An outer-rotor motor needs a hub to join its magnet ring to its shaft. The datum is the steel ring's rear edge, plus is rearward; sizes in mm.

- Steel ring: 84.6 inside, 87 outside. Its magnets end at −2.2.
- Stator coils: 64.8 to 78.4 across, up to −0.65.
- Shaft: 5.02 round, with two flats 4.02 apart, from −2.2 to 6.8.
- Fixed gear cover: bore 9.1, from −1.3 to −0.7. The gap there must hold back grease.
- Rear bearing: 12 × 18 × 4, from 2.3. A fixed boss, 20.6 across, begins at 2.8.
- Encoder pinion: bore 9, from 8.8. Encoder magnet: 6 × 2.5, ending at 10.5.
- Peak torque 2.89 N m, 2,320 rpm, −20 °C at the coldest.
- The magnets pull hard toward the stator as the rotor goes in, so a tool must be able to hold it.
- 1,000 a year.

The joints all share one axis, so the hub is turned from 7075-T6. Its windows are then milled and its flatted bore broached.

Six spokes, 4.5 mm wide, join boss and rim. At peak each takes 2.89 / 0.039 / 6 = 12 N at the rim, which bends its root with less than 60 MPa. The web thins from 1.8 to 1.2 mm outward, and its dished front stays 0.65 mm off the coils.

A lip of 84.68 mm is pressed 0.08 mm tight into the steel ring. At −20 °C the aluminium shrinks away from about half of that, so the joint is bonded too.

The bore is 5 mm with flats 4 mm apart, and the shaft presses into both.

A collar of 8.8 mm runs in the gear cover with 0.15 mm all round and holds back the grease. Three M3 holes on a 22 mm circle take the lowering tool and clear the bearing by 0.5 mm.

The model, in build123d:

```python
"""Rotor hub. The rotor's spoked bell. Its collar runs in the gear cover; its boss carries the rear bearing, the encoder pinion and the rotor's encoder magnet."""

import math
from build123d import *

edge = 0.2
lead_in = 0.3
slip = 0.04
yoke_press = 0.08
k5 = 0.005
magnet_play = 0.1
m3 = 3
rotor_bearing = (12, 18, 4)  # 6701-ZZ, C3 because the sun shaft swells its journal by 0.01
rotor_journal = rotor_bearing[0] + k5
module = 0.5
shift = 0.3
sun_teeth = 15
stator_d = 81
air_gap = 0.3
magnet_thick = 1.5
magnet_length = 8
yoke_wall = 1.2
hub_rim, hub_web, hub_shoulder, hub_shoulder_d = 1.2, 1.8, 2.3, 13.6
hub_dish_d, hub_slope = 79.8, 30
spokes, spoke_width, window_bore, window_d, window_corner = 6, 4.5, 24, 78, 3.2
jack_circle, jack_angles = 22, [0, 120, 240]  # three M3 in the hub, clear of its bearing, for the tool that lowers the rotor against the magnets' pull
sun_seat_d = 5
sun_flats = 4
yoke_bore = stator_d + 2 * (air_gap + magnet_thick)
yoke_d = yoke_bore + 2 * yoke_wall
pinion_bore = 9
encoder_magnet = (6, 2.5)
z_stator = 24
z_hub = 34.2
z_gears = 43
z_hub_end = 44.7  # top of the hub and its magnet, which clear the sensor when a knock presses the wave washer solid
z_seat = z_stator + magnet_length


def polar(r, angle):
    return r * math.cos(math.radians(angle)), r * math.sin(math.radians(angle))


def circle_of(d, angles):
    return [polar(d / 2, a) for a in angles]


def tip_d(teeth, x=0):
    return module * (teeth + 2 + 2 * x)


def half_section(corners):
    """Half of a turned piece, from corners (diameter, z). A third number chamfers a corner, or rounds it if negative."""
    with BuildSketch(Plane.XZ) as section:
        Polygon(*[(c[0] / 2, c[1]) for c in corners], align=None)
        for d, z, size in (c for c in corners if len(c) == 3):
            corner = section.vertices().sort_by_distance((d / 2, z, 0))[0]
            if size > 0:
                chamfer(corner, size)
            else:
                fillet(corner, -size)
    return section.sketch


gland_d = tip_d(sun_teeth, shift)


def hub_windows():
    with BuildSketch() as windows:
        Circle(window_d / 2)
        Circle(window_bore / 2, mode=Mode.SUBTRACT)
        with PolarLocations(0, spokes // 2, 0, 180):
            Rectangle(yoke_d, spoke_width, mode=Mode.SUBTRACT)
        fillet(windows.vertices(), window_corner)
    return windows.sketch


hub_length = z_hub_end - z_hub
hub_lip = z_hub - z_seat
hub_lip_d = hub_dish_d + 2 * hub_lip * math.tan(math.radians(hub_slope))
magnet_seat_d = encoder_magnet[0] + magnet_play
hub_back = [
    (pinion_bore - slip, hub_length, lead_in), (pinion_bore - slip, z_gears - z_hub), (rotor_journal, z_gears - z_hub, lead_in),
    (rotor_journal, hub_shoulder), (hub_shoulder_d, hub_shoulder), (hub_shoulder_d, hub_web), (yoke_d, hub_rim, edge), (yoke_d, 0)]


def hub_bore():
    with BuildSketch() as bore:
        Circle(sun_seat_d / 2)
        Rectangle(sun_flats, 2 * sun_seat_d, mode=Mode.INTERSECT)
    return bore.sketch


windows, bore = hub_windows(), hub_bore()
section = half_section([
    *hub_back, (yoke_bore + yoke_press, 0), (yoke_bore + yoke_press, -hub_lip, lead_in), (hub_lip_d, -hub_lip), (hub_dish_d, 0),
    (gland_d, 0), (gland_d, -hub_lip, lead_in), (0, -hub_lip),
    (0, hub_length - encoder_magnet[1]), (magnet_seat_d, hub_length - encoder_magnet[1]), (magnet_seat_d, hub_length)])
with BuildPart() as hub:
    revolve(section, Axis.Z)
    extrude(windows, hub_shoulder, dir=(0, 0, 1), mode=Mode.SUBTRACT)
    with Locations(Plane(origin=(0, 0, -hub_lip), z_dir=(0, 0, -1))):
        CounterSinkHole(sun_flats / 2 - edge, sun_seat_d / 2 + edge, hub_lip, 90)
    extrude(bore, hub_length, dir=(0, 0, 1), both=True, mode=Mode.SUBTRACT)
    with Locations(*circle_of(jack_circle, jack_angles)):
        Hole(m3 / 2)

result = hub.part
```
